A small survey airplane carries a camera on an open shelf at its nose. This part closes the shelf's front end, carries its front edge and keeps the camera from sliding off. Heights are from the deck's top face, widths from the centreline.

- Stands on the deck, between two upright sides whose inner faces are 32 mm either side of centre.
- Each side is 2 mm thick and has a slot 2.2 mm long fore and aft, from 2.9 to 10.1 mm high.
- The shelf is 2 mm thick, its underside 11 mm up. It butts against this part's rear face, and a central tab 11 mm wide reaches 2 mm further forward.
- The sides' upper edges are 19 mm up here; nothing may stand above them.
- Load: a 0.15 kg camera at 4 g, 6 N.
- Dry outdoor use; glue is available.
- 10,000 a year, with no tooling of its own, since the tray may change.

The part has to locate three neighbours and stop a camera, all of which a flat plate can do. I cut it by laser from 2 mm birch plywood, which fills the sides' 2.2 mm slots with 0.2 mm of play and needs no tool.

The plate is 64 mm wide, to fit between the sides, and 18 mm high. That leaves its top edge 5 mm above the shelf's upper face, enough to catch a camera's base, and 1 mm below the sides' edges. A tab 7 mm high and 2 mm long at each end enters the side's slot, so the sides carry the 6 N and the glue only holds the joint closed.

A central slot of 11.2 x 2.2 mm takes the shelf's tab. It leaves 4.9 mm of plywood above it.

The model, in build123d:

```python
"""Tray lip, lying flat on z = 0. x runs across from the centreline and y up; the deck's top face is at y = 110."""

from build123d import *

PLY = 2  # birch plywood
PLAY = 0.2  # of a tab in its slot
DECK_Z = 108
SIDE_X = 32
TAB = 11
SHELF_Z = 121
LIP_TOP = 128
LIP_TAB = (113, 120)


def outline(points, radius=0):
    with BuildSketch() as sketch:
        Polygon(*points, align=None)
        if radius:
            fillet(sketch.vertices(), radius)
    face = sketch.face()
    return face if face.normal_at().Z > 0 else -face


def slab(u0, u1, v0, v1, radius=0):
    return outline([(u0, v0), (u1, v0), (u1, v1), (u0, v1)], radius)


def slots(places, long, wide=PLY):
    """Slots for tabs, as a sketch."""
    with BuildSketch() as sketch:
        with Locations(*places):
            Rectangle(long + PLAY, wide + PLAY)
    return sketch.sketch


with BuildPart() as lip:
    with BuildSketch():
        add(slab(-SIDE_X, SIDE_X, DECK_Z + PLY, LIP_TOP))
        add(slab(-SIDE_X - PLY, SIDE_X + PLY, *LIP_TAB))
        add(slots([(0, SHELF_Z + PLY / 2)], TAB), mode=Mode.SUBTRACT)
    extrude(amount=PLY)

result = lip.part
```
